- Closes the right end of a floating brush head and links it to its pivot on a floor robot.
- Datum: roller axis, x forward, z up; depths run inboard from the head's outer face.
- Hood: starts 5.1 deep; inside it is 66 wide, its top at z 33 with 10 mm corners, its foot at z −23; wall 3.
- Pivot: x 115, z 30. A 10 mm pin runs in two flanged bushes, 12 outside with 1 mm flanges, between cheeks 31.6 apart whose middle is 14.5 deep.
- Bearing cap: 31 wide, 10 thick, round top at z 15.5. It must come out with the roller: 10 mm outward, off the drive shaft, then down. The roller's core, 30 across, then passes through the cap's place.
- Sole plate: against z −23, with M4 screws at x ±27, 5 deep.
- Rubber stops, 2.5 deep: 20 mm wide at x 143, z 50; 15 mm wide at x 65, z 55. They end the swing at 4° down and 7° up.
- Load: up to 69 N of drag at a sill. Dust.
- 200 a year.

End wall, bearing seat, pivot and stop faces all have to keep their places to one another, so I make them one piece. It is printed in PA12, and the pivot bore is reamed to 12 mm afterwards for the bushes.

A 5 mm plate covers the hood's end. A plug behind it reaches 4.9 mm into the hood with 0.1 mm all round, which places the arm while the glue sets.

The notch for the bearing cap is 31.6 mm wide, goes right through the wall and is open below. So the cap slides outward with the roller, whose core then drops through the notch with 0.8 mm on each side. About 17 mm of material stays above it. Two 5 mm holes take threaded inserts for the sole screws, because the plate comes off often.

The pivot boss is 20 mm across and 29 mm long. With both bush flanges it fills 31 of the 31.6 mm between the cheeks. The arm runs 32 mm past the pivot, so that its tail meets the front stop when the head drops.

CAD program (build123d, mm):

```python
"""Right head arm, as it sits in the robot: the roller axis is at x = 100, z = 30, and the head's outer face at y = -137.
The roller's bearing cap enters its notch from outside."""

from functools import cache
from build123d import *

WALL = 3                            # of the hood, which is hot-bent ABS
GLUE = 0.1
WHEEL_D = 120
AXLE_Z = WHEEL_D / 2
ARM_W = 29
ARM_TAIL = 32
ROLLER_X = 100
ROLLER_D = 60
ROLLER_Z = ROLLER_D / 2
HEAD_HALF = 137
HEAD_END = 10
HEAD_ARM = 5
HEAD_PIVOT_X = 215
SOLE_Z = 7
SIDES = (-1, 1)                     # right, left


def rounded(corners):
    """A polygon of (x, y) or (x, y, radius) corners."""
    face = Face(Wire.make_polygon([c[:2] for c in corners]))
    for x, y, radius in (c for c in corners if len(c) > 2 and c[2]):
        face = face.fillet_2d(radius, [face.vertices().sort_by_distance((x, y, 0))[0]])
    return face if face.normal_at().Z > 0 else -face


def prism(face, plane, start, end):
    """The face, drawn on that plane, from start to end along its normal."""
    return Solid.extrude(plane.offset(start) * face, plane.z_dir * (end - start))


def rod(d, start, way, length):
    return Solid.make_cylinder(d / 2, length, Plane(start, z_dir=way))


def mirrored(right):
    with BuildPart() as p:
        add(mirror(right, Plane.XZ, mode=Mode.PRIVATE))
    return p.part


def pairs(*points):
    """Each x, y on the right side, then each on the left."""
    return [(x, s * y) for s in SIDES for x, y in points]


def drilled(d, points, z0, z1):
    return [rod(d, (x, y, z0), (0, 0, 1), z1 - z0) for x, y in points]


HOOD_R = ROLLER_D / 2 + 3
HOOD_BEND = 10
HEAD_ARM_TOP = 78
SOLE_SCREWS = pairs(*((ROLLER_X + 27 * s, HEAD_HALF - HEAD_END / 2) for s in SIDES))
CAPS = [Plane((ROLLER_X, s * (HEAD_HALF - HEAD_END), ROLLER_Z), (0, 0, 1), (0, s, 0)).location for s in SIDES]     # x up, z outward
CAP_HALF = 15.5
CAP_PLAY = 0.3
SOLE_INSERT = (5, 6)


def arch(half, bottom, corner):
    return rounded([(ROLLER_X - half, bottom), (ROLLER_X + half, bottom), (ROLLER_X + half, ROLLER_Z + half, corner), (ROLLER_X - half, ROLLER_Z + half, corner)])


def cap_outline(grow=0, tongue=0):
    half, foot = CAP_HALF + grow, SOLE_Z - ROLLER_Z - tongue
    return rounded([(foot, -half), (half, -half, half - 1), (half, half, half - 1), (foot, half)])


@cache
def head_arm():
    """On the left. It closes the end of the hood and reaches forward to the pivot on which the head floats."""
    front, tail = ROLLER_X + HOOD_R + WALL, HEAD_PIVOT_X + ARM_TAIL
    arm = rounded([(ROLLER_X + 20, SOLE_Z), (front + 4, SOLE_Z, 10), (196, 48, 20), (tail, 64, 6), (tail, HEAD_ARM_TOP, 4), (ROLLER_X + 10, HEAD_ARM_TOP, 10), (ROLLER_X, 60)])
    with BuildPart() as p:
        add([prism(outline, Plane.XZ, -HEAD_HALF, HEAD_ARM - HEAD_HALF) for outline in (arm, arch(HOOD_R + WALL, SOLE_Z, HOOD_BEND + WALL))])
        add([prism(arch(HOOD_R - GLUE, SOLE_Z, HOOD_BEND), Plane.XZ, -HEAD_HALF, HEAD_END - HEAD_HALF), rod(20, (HEAD_PIVOT_X, HEAD_HALF, AXLE_Z), (0, -1, 0), ARM_W)])
        add([rod(12, (HEAD_PIVOT_X, HEAD_HALF, AXLE_Z), (0, -1, 0), ARM_W), *drilled(SOLE_INSERT[0], SOLE_SCREWS, SOLE_Z, SOLE_Z + SOLE_INSERT[1] + 2)], mode=Mode.SUBTRACT)
    return p.part


with BuildPart() as p:
    add(mirrored(head_arm()))
    add(CAPS[0] * prism(cap_outline(CAP_PLAY), Plane.XY, 0, HEAD_END), mode=Mode.SUBTRACT)

result = p.part
```
